We need 32,000 of these a year, four to a parts washer. Each one joins a loose angle leg to the underside of a thin sheet-steel tank, and the buyer fits the leg with hand tools.

Take the leg's outer corner, at the level of the tank's underside, as datum. The leg's two faces are 1.21 mm thick and 75 mm wide, and stand at right angles. Each has two 7 mm holes for M6 screws, 20 and 59 mm from the corner and 23 mm below the tank. The leg's top stops 0.5 mm short of the tank, so the load goes through your part. The tank's floor is flat here, but curves up close to the corner.

With a full tank on an uneven floor, one leg takes about 440 N from above. The stand also gets pushed sideways. Degreaser drips on everything.

The leg has two faces, so the bracket gets two flanges at right angles under one flat top. Both leg faces are then held, and a sideways push in either direction loads a flange in its own plane.

I blank and pierce it flat from 1.52 mm DC01 and fold both flanges; at 32,000 a year that is quick press work. The top plate, which reaches 77 mm from the datum each way, gives plenty of area for spot welds to the tank. The flanges hang 45 mm down, so the holes lie near mid-height, well clear of the bend. Their outer faces stand 1.21 mm in from the datum, flat against the leg.

Where the flanges would meet, the corner is cut back 6 mm, so the two bends do not tear into each other. Four screws share 440 N, or 110 N each. On a 6 mm screw in 1.52 mm sheet that is 12 MPa of bearing.

CAD program (CadQuery, mm):

```python
"""Leg bracket. Hangs under the tank floor, z = 0, inside the leg."""

import cadquery as cq

MID = 1.21
THICK = 1.52
FLOOR_Z = 605
CORNER_GAP = 6  # bend relief where two flanges meet
BOLT_HOLE = 7
TOP_BOLTS = (20, 59)
TOP_BOLT_Z = 582
BRACKET_W, BRACKET_H = 77, 45

bend = 2 * THICK  # outer bend radius

flange = (
    cq.Workplane("YZ", origin=(CORNER_GAP, 0, 0))
    .moveTo(CORNER_GAP, 0)
    .lineTo(MID + bend, 0)
    .tangentArcPoint((MID, -bend), relative=False)
    .lineTo(MID, -BRACKET_H)
    .lineTo(MID + THICK, -BRACKET_H)
    .lineTo(MID + THICK, -bend)
    .tangentArcPoint((MID + bend, -THICK), relative=False)
    .lineTo(CORNER_GAP, -THICK)
    .close()
    .extrude(BRACKET_W - CORNER_GAP)
)
bolt_holes = (
    cq.Workplane("XZ")
    .pushPoints([(x, TOP_BOLT_Z - FLOOR_Z) for x in TOP_BOLTS])
    .circle(BOLT_HOLE / 2)
    .extrude(-CORNER_GAP)
)
flange = flange.cut(bolt_holes)

bracket = (
    cq.Workplane("XY", origin=(CORNER_GAP, CORNER_GAP, -THICK))
    .box(BRACKET_W - CORNER_GAP, BRACKET_W - CORNER_GAP, THICK, centered=False)
    .union(flange)
    .union(flange.mirror((1, -1, 0), (0, 0, 0)))
)

result = bracket
```
